Intermediate gear of a planetary reducer; 6,000 a year.
- Meshes at 15 mm centre distance with a 24-tooth sun, inside a fixed 96-tooth ring. Module 0.5, 20°.
- Each mesh carries 222 N, and twice that briefly, in both directions. Total backlash per mesh 0.035 mm; sun and ring teeth are each thinned by 0.015.
- Turns at 1,600 rpm on an 8 h5 pin, on a caged set of 2 mm needles, 9.8 mm long over the cage. Bearing load 444 N; life at least 15,000 h.
- Sits in a carrier slot 11.2 mm wide, with an 8 x 14 x 0.5 thrust washer at each end and 0.2 mm of end play in all.
- The ring is slid over the planets along the axis at assembly.
- Grease, -10 to 80 °C.

A 15 mm centre distance with a 24-tooth sun fixes 36 teeth. Each is thinned by 0.02 mm to complete the backlash.

An outer bearing ring would eat into the 2.4 mm between bore and tooth roots, so the needles run directly on the gear. That calls for a hard, smooth bore. 16MnCr5 is turned and hobbed, carburised to 60 HRC, and the bore is then ground to 12.01 mm. The same hard case carries the sun mesh, at about 810 MPa.

The slot less washers and play leaves 10 mm for the hub. The teeth are 10.5 mm wide all the same, because each washer lies in a recess 0.25 mm deep. The recess, 14.2 mm across, also centres the washer and holds it in grease while the gear is slid into its slot.

The tooth tips are chamfered 0.3 mm at both ends, so the ring finds its way into mesh.

CAD program (CadQuery, mm):

```python
"""Planet gear. Its bore is the needles' outer raceway. Origin: its rear face."""

import math
import cadquery as cq

EDGE = 0.3
SNUG = 0.01
MODULE = 0.5
PRESSURE_ANGLE = 20
PLANET_TEETH = 36
PLANET_THIN = 0.02
PLANET_TIP_D = MODULE * (PLANET_TEETH + 2)
PLANET_W = 10.5
NEEDLE_OD = 12
WASHER_SEAT_D, WASHER_SUNK = 14.2, 0.25  # a recess in each face of a planet centres its washer and holds it in grease
PLANET_BORE = NEEDLE_OD + SNUG


def polar(radius, angle):
    return radius * math.cos(math.radians(angle)), radius * math.sin(math.radians(angle))


def half_section(*corners):
    """A turned outline through (diameter, z) corners."""
    return cq.Workplane("XZ").polyline([(d / 2, z) for d, z in corners]).close()


def flank(teeth, thin):
    """(radius, degrees from the tooth's middle) along an involute flank, from its foot to the tip circle."""
    pitch, alpha = MODULE * teeth / 2, math.radians(PRESSURE_ANGLE)
    base = pitch * math.cos(alpha)
    at_base = (math.pi * MODULE / 2 - thin) / (2 * pitch) + math.tan(alpha) - alpha
    first, last = (math.sqrt(max((r / base) ** 2 - 1, 0.01)) for r in (pitch - MODULE, pitch + MODULE))
    rolls = [first + (last - first) * k / 4 for k in range(5)]
    return [(base * math.hypot(1, t), math.degrees(at_base - t + math.atan(t))) for t in rolls]


def gear_outline(teeth, thin, addendum=1, dedendum=1.25, phase=0):
    """A toothed outline with the middle of one tooth at the angle phase."""
    pitch, step, side = MODULE * teeth / 2, 360 / teeth, flank(teeth, thin)
    foot_radius, foot_angle = side[0]
    outline = cq.Workplane("XY").moveTo(*polar(foot_radius, phase - foot_angle))
    for at in (phase + k * step for k in range(teeth)):
        rising, falling = [polar(r, at - a) for r, a in side], [polar(r, at + a) for r, a in reversed(side)]
        outline = (
            outline.spline(rising[1:], includeCurrent=True)
            .threePointArc(polar(pitch + addendum * MODULE, at), falling[0])
            .spline(falling[1:], includeCurrent=True)
            .threePointArc(polar(pitch - dedendum * MODULE, at + step / 2), polar(foot_radius, at + step - foot_angle))
        )
    return outline.close()


planet = gear_outline(PLANET_TEETH, PLANET_THIN).extrude(PLANET_W)
for z, way in ((0, 1), (PLANET_W, -1)):
    floor = z + way * WASHER_SUNK
    bore = half_section((0, z), (WASHER_SEAT_D, z), (WASHER_SEAT_D, floor),
                        (PLANET_BORE + 2 * EDGE, floor), (PLANET_BORE, floor + way * EDGE),
                        (PLANET_BORE, PLANET_W / 2), (0, PLANET_W / 2))
    planet = planet.cut(bore.revolve(360, (0, 0), (0, 1)))
    # the tooth ends are chamfered to slide into mesh
    tooth_ends = half_section((PLANET_TIP_D - 2 * EDGE, z), (PLANET_TIP_D + 2 * EDGE, z),
                              (PLANET_TIP_D + 2 * EDGE, z + 2 * way * EDGE))
    planet = planet.cut(tooth_ends.revolve(360, (0, 0), (0, 1)))

result = planet
```
